- Fixed crossbar of a screw-driven lift; holds screw, gearmotor and two front pivots.
- Datum: screw axis, 50 mm above the base plate; y left, x forward from the motor's face.
- Screw bearings: a pair, 32 x 20 mm together, clamped from the front by a retainer with M4 at ±18 mm. A 26 mm tube spigot enters from behind.
- Gearmotor: axis y +72, nose 56 mm, four M5 on a 74 mm circle. Gears couple it to the screw.
- Pivots: 12 mm shoulder screws, M10, at x 18.3; arms start at y ±170.
- Base plate, at x 18: M6 at y -105, -25, 30, 110; 5 mm dowels at -85 and 90.
- Buffers: M4 at y ±143, seats 23 mm up. A shaft comes down to 38 mm up.
- Hood: covers the screw and keeps fingers from the gears. It lies on the top, 34 mm up, from y -68 to 112; M3 at x 4.5, y ±12.
- Loads: 5.5 kN rearward at the screw, 2.75 kN forward at y ±174.
- Fingers must not reach the gears.
- 1,500 a year.

The gears need their 72 mm centre distance held, so both bores and the outline are milled from one 36 mm aluminium plate in a single set-up.

The bearing pocket is 19.7 mm deep. The pair stands 0.3 mm proud, and the retainer clamps its outer rings. The remaining 16.3 mm form the shoulder and hold the tube's spigot.

Bending is worst beside the motor's bore, where 28 mm of height is left: 2.75 kN x 102 mm over 6,050 mm³ gives 46 MPa.

The top rises to 34 mm above the axis across the middle, where the bores and motor screws need it, and drops to 23 mm at the buffers. Reamed seats, 15 mm deep, carry the pivots' shoulders; the threads only hold them in.

A pocket beside the screw saves weight. It is blind, with 6 mm left, so that it opens no way to the gears. One dowel stands in a slot, so the dowels' distance may scatter.

The part in build123d (millimetres):

```python
"""Lift head. The fixed crossbar: it carries the front pivots, the screw's thrust bearings and the gearmotor.
Here the motor's face is x = 140, and the screw's axis is y = 0, z = 244."""

import functools
import math
from build123d import *

def four(x, y):
    return [(x, y), (x, -y), (-x, y), (-x, -y)]


def polar(r, angle):
    return r * math.cos(math.radians(angle)), r * math.sin(math.radians(angle))


def tan(angle):
    return math.tan(math.radians(angle))


ROD_TOP = 182
TOP_PLATE_T = 6
BRACKET_T = 12
TIE_PCD = 74
TIES = [polar(TIE_PCD / 2, 45 + 90 * k) for k in range(4)]
NOSE_D = 56
ARM_L = 320
ARM_T = 8
ARM_GAP = 1.5
OUTER_Y = 170
PIVOT_Z = 244
STAGE_LOW = 46
MIDDLE_Y = OUTER_Y - ARM_T - ARM_GAP
ANGLE_LOW = math.degrees(math.asin(STAGE_LOW / ARM_L))
SPAN = polar(ARM_L, ANGLE_LOW)[0]
FRONT = SPAN / 2
JOURNAL_D = 12
SHOULDER_SUNK = 15
SHOULDER_THREAD = 18
LIFT_BASE_Z = ROD_TOP + TOP_PLATE_T
LIFT_BASE_T = 6
LIFT_FLOOR = LIFT_BASE_Z + LIFT_BASE_T
CARRIAGE_H = 28
BAR_LOW = LIFT_FLOOR + CARRIAGE_H
BAR_TOP = 267
BUFFER_Y = 143
HEAD_X, HEAD_T, HEAD_TOP, HEAD_FOOT, HEAD_CROWN, HEAD_RADIUS = 140, 36, 278, 118, (-68, 112), 10
HEAD_POCKET, HEAD_POCKET_DEPTH = (-72, 76, 34), 30  # middle, length, height; blind, so that no finger gets through to the gears
HEAD_SCREWS = [(HEAD_X + HEAD_T / 2, y) for y in (-105, -25, 30, 110)]
THRUST_D, THRUST_W, THRUST_LIP, THRUST_NIP = 32, 10, 26, 0.3  # the pair stands proud of its pocket, so that the retainer clamps the outer rings
THRUST_END = HEAD_X + HEAD_T + THRUST_NIP
THRUST_X = THRUST_END - 2 * THRUST_W
RETAINER_SCREWS = four(18, 18)
MODULE = 1.5
TEETH = 48
MOTOR_Y = MODULE * TEETH
TAIL_X = -204
TAIL_T = 12
DOWEL_D = 5
DOWEL_HOLE = 6
HEAD_DOWELS = [(HEAD_X + HEAD_T / 2, y) for y in (-85, 90)]
DOWEL_SLOT, DOWEL_SLOT_DEPTH = (8, 5.05), 4.5  # the head's right dowel stands in a slot that points at the left one
HOOD_SCREWS = [(x, y) for x in (TAIL_X + TAIL_T / 2, HEAD_X + 4.5) for y in (12, -12)]
TAP_DEPTH = 12
RETAINER_THREAD = 10
HOOD_THREAD = 7
SINK_D = {4: 8, 5: 9.5}
PITCH = {3: 0.5, 4: 0.7, 5: 0.8, 6: 1, 8: 1.25, 10: 1.5, 12: 1.75}
CLEAR = {3: 3.4, 4: 4.5, 5: 5.5, 6: 6.6, 8: 9}
X, Y, Z = Vector(1, 0, 0), Vector(0, 1, 0), Vector(0, 0, 1)


def seat(at, axis, across=None):
    """A place whose own z points along axis."""
    return Plane(origin=at, x_dir=across, z_dir=axis).location


def broken(points):
    """A closed outline in which a point's third number is a chamfer."""
    out = []
    for before, point, after in zip([points[-1], *points], points, [*points[1:], points[0]]):
        if len(point) == 2:
            out.append(point)
            continue
        for other in (before, after):
            share = point[2] / math.dist(point[:2], other[:2])
            out.append((point[0] + share * (other[0] - point[0]), point[1] + share * (other[1] - point[1])))
    return out


def outline(points, plane=Plane.XY):
    """A polygon in which a point's third number is a corner radius."""
    with BuildSketch(plane) as sketch:
        with BuildLine():
            Polyline([p[:2] for p in points], close=True)
        make_face()
        for point in points:
            if len(point) == 3:
                fillet(sketch.vertices().sort_by_distance((*point[:2], 0))[0], point[2])
    return sketch.sketch


def turned(section):
    """A body of revolution about z, from its half section (r, z, chamfer)."""
    with BuildPart() as body:
        revolve(outline(broken(section), Plane.XZ), Axis.Z)
    return body.part


def drill_depth(d, depth):
    return depth + 2.5 * PITCH[d]


@functools.cache
def tapped(d, depth):
    """A blind tapped hole from z = 0 down, with the rest of its core hole."""
    core, low = (d - PITCH[d]) / 2, drill_depth(d, depth)
    return turned([(0, 0), (d / 2, 0), (d / 2, -depth), (core, -depth), (core, -low), (0, -low - core * tan(31))])


@functools.cache
def drilled(d, depth):
    """A blind drilled hole from z = 0 down, with the drill's point."""
    return turned([(0, 0), (d / 2, 0), (d / 2, -depth), (0, -depth - d / 2 * tan(31))])


def level(points, z):
    return [(x, y, z) for x, y in points]


def facing(points, z, axis):
    return [seat((x, y, z), axis) for x, y in points]


BUFFER_THREAD, MOUNT_SINK = 11, HEAD_T - BRACKET_T
HEAD_FACE = HEAD_X + HEAD_T
HEAD_Y = MIDDLE_Y + ARM_T
HEAD_OUTLINE = [(-HEAD_Y, BAR_LOW), (-HEAD_FOOT, BAR_LOW, HEAD_RADIUS), (-HEAD_FOOT, LIFT_FLOOR), (HEAD_FOOT, LIFT_FLOOR), (HEAD_FOOT, BAR_LOW, HEAD_RADIUS), (HEAD_Y, BAR_LOW), (HEAD_Y, BAR_TOP),
                (HEAD_CROWN[1] + 12, BAR_TOP, HEAD_RADIUS), (HEAD_CROWN[1], HEAD_TOP), (HEAD_CROWN[0], HEAD_TOP), (HEAD_CROWN[0] - 12, BAR_TOP, HEAD_RADIUS), (-HEAD_Y, BAR_TOP)]


def head_pocket():
    with BuildSketch(Plane.YZ.offset(HEAD_X)) as pocket:
        with Locations((HEAD_POCKET[0], PIVOT_Z - 6)):
            RectangleRounded(*HEAD_POCKET[1:], HEAD_RADIUS)
    return pocket.sketch


def dowel_slot():
    with BuildSketch(Plane.XY.offset(LIFT_FLOOR)) as slot:
        with Locations(HEAD_DOWELS[0]):
            SlotOverall(*DOWEL_SLOT, rotation=90)
    return slot.sketch


def on_bar(x, points, axis, y=0):
    """Places on a face across the lift, from (y, z) about the screw's height."""
    return [seat((x, y + u, PIVOT_Z + v), axis) for u, v in points]


def eyes(x, y):
    return [seat((x, side * y, PIVOT_Z), side * Y) for side in (1, -1)]


def pin_seat():
    """A reamed counterbore carries the base pin's shoulder; the thread behind it only holds it in."""
    with BuildPart() as hole:
        Cylinder(JOURNAL_D / 2, SHOULDER_SUNK, align=(Align.CENTER, Align.CENTER, Align.MAX))
        with Locations((0, 0, -SHOULDER_SUNK)):
            add(tapped(10, SHOULDER_THREAD))
    return hole.part


with BuildPart() as head:
    extrude(outline(HEAD_OUTLINE, Plane.YZ.offset(HEAD_X)), HEAD_T, dir=X)
    extrude(head_pocket(), HEAD_POCKET_DEPTH, dir=X, mode=Mode.SUBTRACT)
    with Locations(*on_bar(HEAD_FACE, [(MOTOR_Y, 0)], X)):
        Hole(NOSE_D / 2)
    with Locations(*on_bar(HEAD_FACE, [(0, 0)], X)):
        CounterBoreHole(THRUST_LIP / 2, THRUST_D / 2, HEAD_FACE - THRUST_X, HEAD_T)
    with Locations(*on_bar(HEAD_FACE, TIES, X, MOTOR_Y)):
        CounterBoreHole(CLEAR[5] / 2, SINK_D[5] / 2, MOUNT_SINK, HEAD_T)
    with Locations(*on_bar(HEAD_FACE, RETAINER_SCREWS, X)):
        add(tapped(4, RETAINER_THREAD), mode=Mode.SUBTRACT)
    with Locations(*eyes(FRONT, HEAD_Y)):
        add(pin_seat(), mode=Mode.SUBTRACT)
    with Locations(*level(four(FRONT, BUFFER_Y)[:2], BAR_TOP)):
        add(tapped(4, BUFFER_THREAD), mode=Mode.SUBTRACT)
    with Locations(*level(HOOD_SCREWS[2:], HEAD_TOP)):
        add(tapped(3, HOOD_THREAD), mode=Mode.SUBTRACT)
    with Locations(*facing(HEAD_SCREWS, LIFT_FLOOR, -Z)):
        add(tapped(6, TAP_DEPTH), mode=Mode.SUBTRACT)
    with Locations(*facing(HEAD_DOWELS[1:], LIFT_FLOOR, -Z)):
        add(drilled(DOWEL_D, DOWEL_HOLE), mode=Mode.SUBTRACT)
    extrude(dowel_slot(), DOWEL_SLOT_DEPTH, dir=Z, mode=Mode.SUBTRACT)

result = head.part
```
